An upright slide hangs on the front of a plotter's cross table and has to stay plumb there. Take the slide's centreline and the cross table's mid-height as datum. The table has two flat faces, 32 to 43 mm above and below, from 35 left to 8 right, with flat outer edges. Between them runs a fixed cover, 31 mm above and below, its front 3 mm behind the faces; the table slides along it. M4 screws come through the table from behind at 23 and 7 mm left, 37.5 above and below, and reach 8 mm past its face. The slide's back is flat and 40 mm wide, with M3 threads 16.5 mm either side, at 16 above and 21 below. Tips of other screws may end at its surface along the centreline. Slide and head weigh 38 N; a crash tilts them forwards or back with 87 N m, or twists them about the upright with 78. Quantity 25 a year, used indoors.

The plate has to turn two screw patterns into one stiff joint and set the slide's angle without shims. It is milled from 6061, 54 mm wide and 10 mm thick behind the slide. A lip of 3 x 3 mm hangs on the table's upper edge, bears the weight and levels the plate. On the other face a groove 1 mm deep and 40.1 mm wide takes the slide's back and holds it upright.

The M4 screws thread straight into the plate. In a crash their two rows, 75 mm apart, pull with 87 N m / 75 mm = 1160 N, or 580 N a screw. Twist loads the right-hand pair, 20 mm from the plate's left edge, with up to 1.9 kN each. The M3 heads, 3 mm high, are sunk 4 mm so that they clear the cover, with 6 mm of metal under them. A relief 8 mm wide and 1 deep keeps stray screw tips from lifting the slide.

The part in CadQuery (millimetres):

```python
"""Z adapter. Hangs on the X table by its lip; the Z channel lies in its groove."""

import cadquery as cq

CLEARANCE = {3: 3.4}
COUNTERBORE = {3: 6}
Z_WIDTH = 40
Z_MOUNT_HOLES = [(x, y) for x in (85, 122) for y in (-16.5, 16.5)]
X_AT = 235
X_WING_HOLES = (19, 35)
WING_HOLE_Y = 37.5
ADAPTER_W, ADAPTER_T, ADAPTER_LIP, ADAPTER_SEAT, ADAPTER_RELIEF = 54, 10, 3, 1, 8
X_START, ARM_Z = 155, 176
COLUMN_X, Z_START = 432, 277

wing, table = 43, X_START + X_AT - COLUMN_X
height = 2 * wing + ADAPTER_LIP

plate = cq.Workplane("XY", origin=(0, -ADAPTER_SEAT, -wing)).box(
    ADAPTER_W, ADAPTER_T + ADAPTER_SEAT, height, centered=(True, False, False)
)
lip = cq.Workplane("XY", origin=(0, ADAPTER_T, wing)).box(
    ADAPTER_W, ADAPTER_LIP, ADAPTER_LIP, centered=(True, False, False)
)
groove = cq.Workplane("XY", origin=(-Z_WIDTH / 2, -ADAPTER_SEAT, -wing)).box(
    Z_WIDTH + 0.1, ADAPTER_SEAT, height, centered=False
)
# clears the tips of the rail's screws
relief = cq.Workplane("XY", origin=(0, 0, -wing)).box(
    ADAPTER_RELIEF, ADAPTER_SEAT, height, centered=(True, False, False)
)
adapter = plate.union(lip).cut(groove).cut(relief)

# The ZX plane takes its points as (z, x)
front = cq.Plane.named("ZX", origin=(0, ADAPTER_T, 0))
adapter = (
    adapter.copyWorkplane(cq.Workplane(front))
    .pushPoints([(side * WING_HOLE_Y, table + x) for x in X_WING_HOLES for side in (-1, 1)])
    .hole(4)
)
adapter = (
    adapter.copyWorkplane(cq.Workplane(front))
    .pushPoints([(Z_START - x - ARM_Z, y) for x, y in Z_MOUNT_HOLES])
    .cboreHole(CLEARANCE[3], COUNTERBORE[3], 4)
)

result = adapter
```
